- We need the upright that divides the front opening of a coating machine's steel cabinet, behind the joint between two removable panels.
- It stands on a sill 38 mm deep, whose top is 124 mm above the floor, and meets a header whose underside is at 991 mm. The header lies 18 to 38 mm behind the cabinet's front face.
- The panels are pans 18 mm deep, flush with the front face. Their edges are 1 mm to each side of the upright's centre line, and their backs should find support.
- Two tabs, 3 mm thick, carry the panels' safety switches 940 mm above the floor. They sit on the upright's front face, one on each side, and start 6 mm from the centre line.
- Load: half of a hood and console of about 45 kg, at most 220 N downward through the header.
- Quantity: 25 a year, for dry rooms.

Load hardly matters here. The panels and switch tabs set the section.

I take S235 rectangular tube, 38 × 20 × 2.5 mm, with the 38 mm side facing forward. The 20 mm depth fills the space from the panels' backs, 18 mm in, to the rear of the sill and header, so the joints are flush.

The width backs each panel by 18 mm. It also leaves 9 mm of flat face under each tab, outside the 6 mm kept free for the panel edges and inside the tube's rounded corners.

Its section is about 250 mm², so 220 N gives 0.9 MPa.

The length is 991 - 124 = 867 mm. Both ends are sawn square and welded, and the tube needs no holes. It is powder coated with the frame.

The model, in build123d:

```python
"""Front mullion, drawn lying along x about its middle. In the cabinet x points up and z to the back."""

from math import cos, radians, sin
from build123d import *

TUBE, TUBE_R = 38, 4
TUBE_WALL = 2.5
RAIL = 20
BASE_Z = 86
HEAD_Z = 1029
SILL_Z = BASE_Z + TUBE
MULLION_L = HEAD_Z - TUBE - SILL_Z
CUT = Mode.SUBTRACT


def frame_tube(length, wide=TUBE, high=TUBE, start=0, end=0):
    with BuildSketch(Plane.YZ) as section:
        RectangleRounded(wide, high, TUBE_R)
        RectangleRounded(wide - 2 * TUBE_WALL, high - 2 * TUBE_WALL, TUBE_R - TUBE_WALL, mode=CUT)
    extrude(section.sketch, length / 2 + wide, both=True)
    for side, mitre in ((-1, start), (1, end)):
        split(bisect_by=Plane((side * length / 2, 0, 0), z_dir=(-side * cos(radians(mitre)), sin(radians(mitre)), 0)))


def plain_tube(length, **section):
    with BuildPart() as tube:
        frame_tube(length, **section)
    return tube.part


result = plain_tube(MULLION_L, high=RAIL)
```
